Needed: a small shield on a robot's turret. It protects the shoulder motor's power lead from spatter and knocks that come in from the front.

Take the lower of two M5 threads as the origin; the other is 26 mm above it. Both are in the flat side of an upright rib, 18 mm wide from front to back, and the shield reaches out sideways from there. The lead is 9 mm thick. It crosses 54 mm up, and 65 mm out from the rib it lies 22 mm behind the screws' line; from there it runs on outwards and then forward to its plug, which takes it in 146 mm out from the rib and 38 mm in front of the line. The shoulder motor begins 84 mm up and the turret's deck is 40 mm down. In front there is 60 mm free.

Nothing but an accidental knock loads it. It must come off with a hex key. One per robot, 300 a year.

This is a folded strip of 2 mm mild steel, cut by laser, bent twice and zinc-plated.

The main face is 76 mm long and 70 high. It stands 14 mm in front of the screws' line and covers from 10 mm below the lower screw to 60 mm above it. The lead's upper edge is at 58.5 mm, so it is just hidden, and the motor above stays clear.

A 26 mm foot, folded square, lies flat on the rib with two 5.5 mm holes for the M5 screws. At the free end a 24 mm wing is bent back by 70°. It closes the outer side toward the lead and stiffens an edge that would otherwise flap.

The shield ends with the wing, 84 mm out from the rib. From there to the plug, 146 mm out, the lead is bare to the front, so the shield alone doesn't meet the need, and a face that long would stand in the lead's way. The lead's designer is therefore asked for a flexible steel conduit on that stretch, of 10 mm bore and 110 mm long, with deburred ends, slid on before the plug is fitted; a cable tie on the lead behind it keeps it up against the plug. The lead runs 62 mm outwards and 60 mm forwards there, in a bend less than 100 mm long, so the conduit reaches at least 10 mm in behind the wing. Until the lead has it, that stretch stays bare.

Both bends go the same way with an inside radius of 2 mm, so the strip needs no turning over in the brake.

The model, in FreeCAD:

```python
"""Guard. The origin is the outer corner between wing and main face, at half the height. +X points to the rib, +Z to the back and -Y up; the lower screw is at (76, 25, 14)."""

import math
import FreeCAD as App
import Part
from FreeCAD import Vector

CLEAR = {3: 3.4, 4: 4.5, 5: 5.5, 6: 6.6, 8: 9, 10: 11, 16: 18}  # ISO 273 medium, save M16, which has 17.5 there


def polar(radius, angle):
    return Vector(radius * math.cos(math.radians(angle)), 0, radius * math.sin(math.radians(angle)))


def folded(points, thickness, height):
    """A strip whose underside runs through points; all bends fold up, with an inside radius of one thickness."""
    ways = [(b - a).normalize() for a, b in zip(points, points[1:])]
    ups = [Vector(-w.z, 0, w.x) for w in (ways[0], *ways, ways[-1])]
    inner = [p + (a + b) * (thickness / (1 + a.dot(b))) for p, a, b in zip(points, ups, ups[1:])]
    section = Part.Face(Part.makePolygon(points + inner[::-1] + points[:1]))
    section.translate(Vector(0, -height / 2, 0))
    strip = section.extrude(Vector(0, height, 0))
    for radius, bends in ((2 * thickness, points[1:-1]), (thickness, inner[1:-1])):
        edges = [e for e in strip.Edges if any(e.CenterOfMass.distanceToPoint(p) < 0.001 for p in bends)]
        strip = strip.makeFillet(radius, edges)
    return strip


SHEET_THICK = 2
GUARD_WIDTH, GUARD_HEIGHT, GUARD_WING, GUARD_FOOT, GUARD_HOLE = 76, 70, (24, 70), 26, 14  # beyond the wing, the lead needs a steel conduit
GUARD_LINE = [polar(GUARD_WING[0], 180 - GUARD_WING[1]), Vector(0, 0, 0), Vector(GUARD_WIDTH, 0, 0), Vector(GUARD_WIDTH, 0, GUARD_FOOT)]
GUARD_HOLES = (-25, 1)  # up from its middle

part = folded(GUARD_LINE, SHEET_THICK, GUARD_HEIGHT)
for v in GUARD_HOLES:
    start = Vector(GUARD_WIDTH - SHEET_THICK - 1, -v, GUARD_HOLE)
    part = part.cut(Part.makeCylinder(CLEAR[5] / 2, SHEET_THICK + 2, start, Vector(1, 0, 0)))

result = part
Part.show(result)
```
